- Presses a steel dust strip down onto magnets where it leaves a moving slide, and closes the gap above it.
- Datum: slide's end face x = 0, slide's underside z = 0, centre y = 0 (mm).
- Strip: 72 × 0.15, top at z = -2.85 when down. It arrives in a 45 radius bend that ends at x = 7, and lies in a recess 73.4 wide. Gaps must stay under 1.
- Room: x = 0 to 8.2, inside an end cover. It is 72.6 wide below z = 1.5 and 88.6 wide above that, with a ledge between; the roof is at z = 5.
- Two springs push down from the roof at y = ±22: 5 outside, 4 inside, 8 long when free, about 4.5 N each at 5.5 long.
- With no strip under it, the part must not drop out below.
- Slides on the strip at up to 5 m/s, dry. 2,000 a year.

It is a small sprung shoe, moulded in acetal because it rubs dry on steel.

The shoe is as wide as the strip, 72, which leaves 0.7 at each side of the recess. It is 7.8 long and fills the room between slide and cover with 0.2 at each end. Its sole follows the strip's bend, so it presses over an area and not on one edge.

The shoe is hollow from above, with walls of 1.1 at front and back. That sets the spring floor at z = -0.5 and gives the springs their 5.5 of length. Two hollow spigots, 3.6 in diameter and 3 high, keep them in place.

Lugs at both ends widen it to 86. In use they float 0.7 above the cover's ledge, so the full spring force reaches the strip. With no strip below, they catch on the ledge and stop the shoe from dropping out.

The part in build123d (millimetres):

```python
"""Upper deflector. A sprung shoe that lays the strip on the magnets. Its lugs ride between the slide's end face and the cover."""

from build123d import *

SLIDE_L = 310
LIP_Z = (70.5, 73)
STRIP_W, STRIP_T = 72, 0.15
MAGNET_T = 1.5
STRIP_Z = LIP_Z[1] + MAGNET_T
STRIP_R, TOUCHDOWN_X = 45, 162  # its bends inside the slide, and where it lands
UNDER_Z = 77.5
STRIP_LOW = STRIP_Z - UNDER_Z
SHOE_X, SHOE_W, SHOE_FLOOR, SHOE_WALL = (0.2, 8), STRIP_W, -0.5, 1.1  # the shoe closes the strip's recess under the end cover
SHOE_R = 0.6  # of its upright corners, and of the rooms in the end cover
LUG_W = 86
LUG_Z = (2.2, 3.8)
SPRING_Y = 22
SPIGOT_D = 3.6
SPIGOT_H = 3
DRAFT = 1
COVER_WALL = 2
BASE = (Align.CENTER, Align.CENTER, Align.MIN)
SIDES = (-1, 1)

middle, length = sum(SHOE_X) / 2, SHOE_X[1] - SHOE_X[0]
with BuildPart() as shoe:
    with BuildSketch(Plane.XY.offset(LUG_Z[0])):
        with Locations((middle, 0)):
            RectangleRounded(length, SHOE_W, SHOE_R)
    extrude(amount=STRIP_LOW - LUG_Z[0], taper=DRAFT / 2)
    with BuildSketch(Plane.XZ):  # the sole follows the strip's bend
        with Locations((TOUCHDOWN_X - SLIDE_L / 2, STRIP_LOW + STRIP_R)):
            Circle(STRIP_R - STRIP_T)
    extrude(amount=SHOE_W, both=True, mode=Mode.INTERSECT)
    with BuildSketch(Plane.XY.offset(LUG_Z[0])):
        with Locations((middle, 0)):
            Rectangle(length, LUG_W)
    extrude(amount=LUG_Z[1] - LUG_Z[0], taper=DRAFT / 2)
    with BuildSketch(Plane.XY.offset(LUG_Z[1])):
        with Locations((middle, 0)):
            Rectangle(length - 2 * SHOE_WALL, SHOE_W - 2 * COVER_WALL)
    extrude(amount=SHOE_FLOOR - LUG_Z[1], taper=DRAFT / 2, mode=Mode.SUBTRACT)
    with Locations(*[(middle, side * SPRING_Y, SHOE_FLOOR) for side in SIDES]):
        Cone(SPIGOT_D / 2, SPIGOT_D / 2 - 0.2, SPIGOT_H, align=BASE)
        Cone(SPIGOT_D / 2 - 1.1, SPIGOT_D / 2 - 1, SPIGOT_H, align=BASE, mode=Mode.SUBTRACT)

result = shoe.part
```
